The lid of a drone's sensor box also carries the antennas. Datum: lid centre.

- Box: 252 × 324 mm outside. Its long sides have inward flanges, 14 mm wide, with M3 nuts at x = ±119. The nuts are at y = ±61 and ±145 on both sides, at ±42 on the −x side and at ±30 on the +x side. The end walls stop 1.4 mm below the lid, and strips of 2 mm foam fill the gap.
- Five antennas, 96 mm square, stand at (±77, ±103) and (−77, 0). Each is fixed by four M3 screws on an 84 mm square.
- Each of the four corner antennas sends a 2 mm lead straight down; the lead's sealing grommet fits a 12 mm hole. The middle antenna's lead leaves sideways, to a jack in the box's −x wall.
- A satellite receiver hangs below, with M3 threads at (47, ±30).
- Carried mass is about 0.3 kg; landing shock is 60 m/s².
- Rain must run off, and the lid must shield the radios.
- 10 a year.

The antennas' outer screws fall exactly on the flange nuts, so I let them hold the lid as well. Only two extra lid screws are needed, at (119, ±30), where no antenna stands.

The inner antenna screws, at x = ±35, have nothing below them. Ten 4.2 mm holes there take clinch nuts pressed into the lid. The other screw holes are 3.4 mm.

Flat 5052-H32 sheet, laser-cut and anodised, gives shielding and stiffness together, once the anodising is removed where the lid meets the flanges and the foam. The end walls meet it only through foam. Plain foam leaves a slot about 250 mm long at each end, half a wavelength at 600 MHz, so with it the lid doesn't shield at the satellite receiver's 1.2 to 1.6 GHz. Both strips are therefore of conductive shielding foam, 2 mm thick, stuck to the lid with conductive adhesive. Bare aluminium corrodes in the rain, so the contact faces get a conductive conversion coat. I ask the box's designer for the same on the flanges and on the end walls' top edges. The shielding has to be tested. With the lid's own 0.33 kg, the load is about 0.65 kg × 60 m/s² = 39 N. Over the 238 mm between the flange screws, 1.5 mm sheet sags about 1 mm.

The lid is 254 × 326 mm and overhangs the box by 1 mm all round, so water leaves it outside the walls. Drops are wider than 1 mm, though, so some of it runs down them. Four 12 mm holes under the corner antennas take the lead grommets. The middle antenna needs no hole of its own.

The model, in CadQuery:

```python
"""Box lid."""

import cadquery as cq

M3_CLEAR = 3.4
CLINCH_HOLE = 4.2
BOX_W = 252
BOX_L = 324
LID_T = 1.5
ANTENNA_X = 77
ANTENNA_Y = 103
ANTENNA_PITCH = 84
COAX_HOLE_D = 12
ROUND_ANTENNAS = [(x, y) for x in (-ANTENNA_X, ANTENNA_X) for y in (-ANTENNA_Y, ANTENNA_Y)]
SQUARE_ANTENNA = (-ANTENNA_X, 0)
FLANGE_X, LID_SCREW_Y, RECEIVER_X = ANTENNA_X + ANTENNA_PITCH / 2, 30, 47


def corners(width, length, centre=(0, 0)):
    return [(centre[0] + i * width / 2, centre[1] + j * length / 2) for i in (-1, 1) for j in (-1, 1)]


ANTENNA_HOLES = [p for centre in (*ROUND_ANTENNAS, SQUARE_ANTENNA) for p in corners(ANTENNA_PITCH, ANTENNA_PITCH, centre)]
LID_SCREWS = [(x, side * LID_SCREW_Y) for x in (FLANGE_X, RECEIVER_X) for side in (1, -1)]
FLANGE_NUTS = [p for p in ANTENNA_HOLES + LID_SCREWS if abs(p[0]) == FLANGE_X]
LID_NUTS = [p for p in ANTENNA_HOLES if p not in FLANGE_NUTS]

result = (
    cq.Workplane("XY")
    .rect(BOX_W + 2, BOX_L + 2)  # underside: conductive coat, not anodising, where the flanges and foam strips touch
    .extrude(LID_T)
    .edges("|Z")
    .fillet(2)
    .faces(">Z")
    .workplane(origin=(0, 0, 0))
    .pushPoints([p for p in ANTENNA_HOLES + LID_SCREWS if p not in LID_NUTS])
    .hole(M3_CLEAR)
    .faces(">Z")
    .workplane(origin=(0, 0, 0))
    .pushPoints(LID_NUTS)
    .hole(CLINCH_HOLE)
    .faces(">Z")
    .workplane(origin=(0, 0, 0))
    .pushPoints(ROUND_ANTENNAS)
    .hole(COAX_HOLE_D)
)
```
